The door of an outdoor charger turns on two upright pins and is lifted off them for service. Design the pin. Heights are measured from the upper face of the steel lug that carries it.

- The lug is 8 mm thick, with a 7 mm hole and an 11 mm wide eye round it. It is powder-coated with the cabinet after the pin is in.
- The door's barrel has an 8 mm bore, is 24 mm long and has 0.5 mm chamfers. Its lower end must run 3.5 mm up.
- A brass washer, 8.2 x 11.5 x 1.5 mm, lies under the barrel and carries the door's weight.
- The door swings 115 degrees by hand.
- A person leaning on the shut door may load one pin sideways with 300 N.
- The hinge lies outside the door's seal, in rain, at -25 to 50 °C.
- 4,000 pins a year.

The pin works wet and cannot be painted where it turns, so I make it of stainless steel. It is round throughout and is turned from bar, then passivated. A cap keeps the powder off its bearing length.

From below it has three steps:

- A spigot, 6.8 mm in diameter and 8 mm long, fills the lug's hole and is plug-welded from beneath.
- A collar, 11 mm wide and 2 mm high, sits on the lug. With the washer it sets the barrel at 3.5 mm.
- A journal, 7.8 mm in diameter and 16 mm long, has 0.2 mm of play in the barrel. Its tapered tip finds the bore when the door is hung.

If all the side load sits at the journal's top, 16.5 mm up, the spigot sees 300 x 16.5 / 30.9 = 160 MPa, still below this steel's yield of about 205 MPa.

The model, in build123d:

```python
"""Hinge pin."""

import math
from build123d import *

LUG_T = 8
HINGE_D = 8
HINGE_SPIGOT = 7
PIN_L = 16
PIN_COLLAR = 2
PIN_PLAY = 0.2


def outline(corners):
    """A face with straight sides through corners (u, v) or (u, v, radius)."""
    ends, edges = [], []
    for k, corner in enumerate(corners):
        here, radius = Vector(*corner[:2]), corner[2] if len(corner) > 2 else 0
        back, ahead = ((Vector(*corners[i % len(corners)][:2]) - here).normalized() for i in (k - 1, k + 1))
        half = math.radians(back.get_angle(ahead)) / 2
        ends.append([here + way * (radius / math.tan(half)) for way in (back, ahead)])
        if radius:
            crown = here + (back + ahead).normalized() * (radius / math.sin(half) - radius)
            edges.append(Edge.make_three_point_arc(ends[-1][0], crown, ends[-1][1]))
    edges += [Edge.make_line(a[1], b[0]) for a, b in zip(ends, ends[1:] + ends[:1]) if (a[1] - b[0]).length > 1e-6]
    face = Face(Wire(edges))
    return face if face.normal_at().Z > 0 else -face


def turned(profile, axis="Z", mode=Mode.ADD):
    """Revolves corners (along the axis, diameter) or (along, diameter, corner radius)."""
    if axis == "X":
        revolve(Plane.XZ * outline([(c[0], -c[1] / 2, *c[2:]) for c in profile]), Axis.X, mode=mode)
    else:
        revolve(Plane.XZ * outline([(c[1] / 2, c[0], *c[2:]) for c in profile]), Axis.Z, mode=mode)


def pin_profile(d, hole, plate, length):
    """Spigot, collar and journal as (along the axis, diameter)."""
    top, seat, journal, collar = PIN_COLLAR + length, hole - PIN_PLAY, d - PIN_PLAY, d + 3
    return [(-plate, seat - 0.8), (0.4 - plate, seat), (0, seat), (0, collar), (PIN_COLLAR, collar), (PIN_COLLAR, journal), (top - 1.5, journal), (top, journal - 1.6)]


HINGE_PIN = pin_profile(HINGE_D, HINGE_SPIGOT, LUG_T, PIN_L)
profile = HINGE_PIN

with BuildPart(mode=Mode.PRIVATE) as pin:
    turned([(profile[0][0], 0), *profile, (profile[-1][0], 0)])

result = pin.part
```
